- The one shaft of a servo motor: it carries rotor, brake hub and encoder, and drives the machine. Positions are in mm from the mounting face, rearward positive.
- Coupling: 24 h6, 50 usable, end at −55.
- Lip seal for a 25 mm shaft, from −1 to 6, against gear oil.
- Bearing 6205 from 9 to 24 locates the shaft both ways. Bearing 6204 from 199 to 213 floats in its housing.
- Three magnet cores, bores 30 H7, from 46.5 to 160.5; together they pass on 14.4 N m.
- Brake hub, bore 18, from 234.4 to 250.4, with a 6 × 6 × 14 key and an 18 × 1.2 circlip behind it; 11.4 N m.
- Encoder's hollow shaft, bore 10, from 255, 13 deep, drawn on by an M4 bolt. A 2 mm dowel 6.6 off the axis sets its angle.
- Loads: 980 N across at −30, 490 N inward; up to 3,000 rpm.
- 3,000 a year.

Everything sits on one axis, so I turn one piece of C45 from bar and grind its seats between centres; both ends have centre holes.

A 34 mm collar stops the cores. Behind it the diameters fall from 30.05 to 26, 20, 18 and 10 mm, so each piece slides freely to its own seat. The front bearing comes on from the other end, over the 24 mm shaft, against a 30 mm shoulder, and a circlip holds it.

The core seat is 30.05 h6. In a 30 H7 bore that leaves at least 0.013 mm of interference, and the cores need no key.

The circlip groove is the weak section in front: 980 × 39 N mm on 23.9 mm gives about 29 MPa in bending, low for C45 even with the notch. The seal's track is hardened against the lip, and measures 24.95 mm from −5 to the circlip groove at 7.7, so that the bearing slides over it. At 25.01 mm, like the bearing's seat, it would be 0.01 mm over the seal's h11, and the bearing would have to be pressed across the track, which can score it and let oil past.

The brake's keyway is 3.5 mm deep. The dowel's hole lies in the shoulder at 255, opposite the keyway, and an M4 thread 11 mm deep takes the encoder's bolt.

CAD program (CadQuery, mm):

```python
"""Shaft."""

import math
import cadquery as cq

COARSE = {2: 0.4, 2.5: 0.45, 3: 0.5, 4: 0.7, 5: 0.8, 6: 1}  # ISO 261 pitches
LEAD_IN = 0.5
DOWEL_D = 2
DOWEL_L = 6
DOWEL_DRILL = 1.9
JOURNAL_GRIP = 0.01
FRONT_L = 42
FRAME_L = 123
REAR_L = 54
REAR_X = FRONT_L + FRAME_L
COVER_X = REAR_X + REAR_L
FRONT_BEARING = (25, 52, 15, 33.6)  # 6205: bore, outside, width, inner ring
REAR_BEARING = (20, 47, 14, 28.6)  # 6204
FRONT_BEARING_X, REAR_BEARING_X = 9, 199
RETAINER_X = FRONT_BEARING_X + FRONT_BEARING[2]
SHEET_T = 0.5
SHEETS = 228
CORE_L = SHEETS * SHEET_T
CORE_X = FRONT_L + (FRAME_L - CORE_L) / 2
YOKE_BORE = 30
YOKE_GRIP = 0.05
BRAKE_L = 20
AIR_GAP = 0.2
PLATE_T = 3.6
DISC_WEB = 1.5
LINING_T = 1.25
DISC_T = DISC_WEB + 2 * LINING_T  # the brake's friction disc, with a lining on each side
HUB_FIT = 0.01
COLLAR_L = AIR_GAP + PLATE_T + DISC_T
HUB_L = 16
HUB_BORE = 18
HUB_PLAY = 0.2
KEY_B = 6
KEY_L = 14
KEY_T1 = 3.5
PLATE_X = COVER_X + BRAKE_L + COLLAR_L
HUB_END = PLATE_X + PLATE_T
STUB_D, STUB_X, STUB_L, STUB_M, STUB_THREAD = 10, 255, 12, 4, 11
DRIVE_R = 6.6
DRIVE_OUT = 2
SHAFT_D, SHAFT_OUT, SHAFT_USE, SHAFT_CHAMFER = 24, 55, 50, 1
CENTRE_D, CENTRE_PILOT, CENTRE_DEPTH = 5.3, 2.5, 6  # DIN 332 A 2.5
SEAL_TRACK_D = 24.95  # within the seal's h11, and the front bearing slides over it
NECK_D, SHAFT_COLLAR_D, SHAFT_COLLAR_L, TAIL_D, RELIEF_D = 30, 34, 5, 26, 19.6
CLIP_SLOT = 1.3
FRONT_CLIP = (23.9, 3, 4.4, 4.2)  # groove, width, lugs, gap
HUB_CLIP = (17, 2.4, 3.9, 3.6)


def tan(degrees):
    return math.tan(math.radians(degrees))


def turned(points):
    """A closed outline of radius and height, revolved about Z."""
    return cq.Workplane("XZ").polyline(points).close().revolve(360, (0, 0, 0), (0, 1, 0))


def tap_drill(m):
    return round(m - COARSE[m], 2)


def drill_depth(m, thread):
    return thread + 3 * COARSE[m]


def drilled(d, depth):
    """A blind hole down from z = 0, with the drill's point."""
    return turned([(0, 0), (d / 2, 0), (d / 2, -depth), (0, -depth - d / 2 / tan(59))])


def tapped(m, thread):
    return drilled(tap_drill(m), drill_depth(m, thread)).union(cq.Workplane("XY").circle(m / 2).extrude(-thread))


def reamed(depth):
    """A dowel's blind hole."""
    return drilled(DOWEL_DRILL, depth + 1).union(cq.Workplane("XY").circle(DOWEL_D / 2).extrude(-depth - 0.5))


DRIVE_DOWEL = (0, -DRIVE_R)


def shaft_steps():
    """Each diameter with the place where it ends, from the tip to the rear."""
    return [(SHAFT_D, SHAFT_USE - SHAFT_OUT), (SEAL_TRACK_D, FRONT_BEARING_X - CLIP_SLOT / 2),  # the track ends within the circlip's groove
            (FRONT_BEARING[0] + JOURNAL_GRIP, RETAINER_X), (NECK_D, CORE_X - SHAFT_COLLAR_L), (SHAFT_COLLAR_D, CORE_X),
            (YOKE_BORE + YOKE_GRIP, CORE_X + CORE_L), (TAIL_D, REAR_BEARING_X), (REAR_BEARING[0] + JOURNAL_GRIP, REAR_BEARING_X + REAR_BEARING[2] + 1),
            (RELIEF_D, HUB_END - HUB_L - HUB_PLAY), (HUB_BORE - HUB_FIT, STUB_X), (STUB_D - 0.02, STUB_X + STUB_L)]


def shaft_contour():
    """Radius and place of each corner; every step has a lead-in on its larger side."""
    steps = shaft_steps()
    points = [(SHAFT_D / 2 - SHAFT_CHAMFER, -SHAFT_OUT), (SHAFT_D / 2, SHAFT_CHAMFER - SHAFT_OUT)]
    for (d, z), (e, _) in zip(steps, steps[1:] + [(0, 0)]):
        step = abs(e - d) / 2
        edge = LEAD_IN if step > 1 else 0.2 if step > 0.6 else step  # a low shoulder keeps its face, a lower step is all lead-in
        if e > d:
            points += [(d / 2, z), (e / 2 - edge, z), (e / 2, z + edge)]
        else:
            points += [(d / 2, z - edge), (d / 2 - edge, z), (e / 2, z)]
    return [p for k, p in enumerate(points) if not k or math.dist(p, points[k - 1]) > 1e-6]


CLIP_GROOVES = [(FRONT_CLIP[0], FRONT_BEARING_X - CLIP_SLOT), (HUB_CLIP[0], HUB_END)]

shaft = turned([(0, -SHAFT_OUT), *shaft_contour()])
for d, z in CLIP_GROOVES:
    shaft = shaft.cut(turned([(d / 2, z), (d, z), (d, z + CLIP_SLOT), (d / 2, z + CLIP_SLOT)]))

countersink = turned([(0, 0), (CENTRE_D / 2, 0), (0, -CENTRE_D / 2 / tan(30))])
front_centre = drilled(CENTRE_PILOT, CENTRE_DEPTH).union(countersink)
keyway = (
    cq.Workplane(cq.Plane((0, HUB_BORE / 2 - KEY_T1, HUB_END - HUB_L / 2), (0, 0, 1), (0, 1, 0)))
    .slot2D(KEY_L, KEY_B)
    .extrude(KEY_B)
)

shaft = (
    shaft
    .cut(front_centre.rotate((0, 0, 0), (1, 0, 0), 180).translate((0, 0, -SHAFT_OUT)))
    .cut(tapped(STUB_M, STUB_THREAD).translate((0, 0, STUB_X + STUB_L)))  # for the encoder's bolt
    .cut(reamed(DOWEL_L - DRIVE_OUT).translate((*DRIVE_DOWEL, STUB_X)))
    .cut(countersink.translate((0, 0, STUB_X + STUB_L)))
    .cut(keyway)
)

result = shaft
```
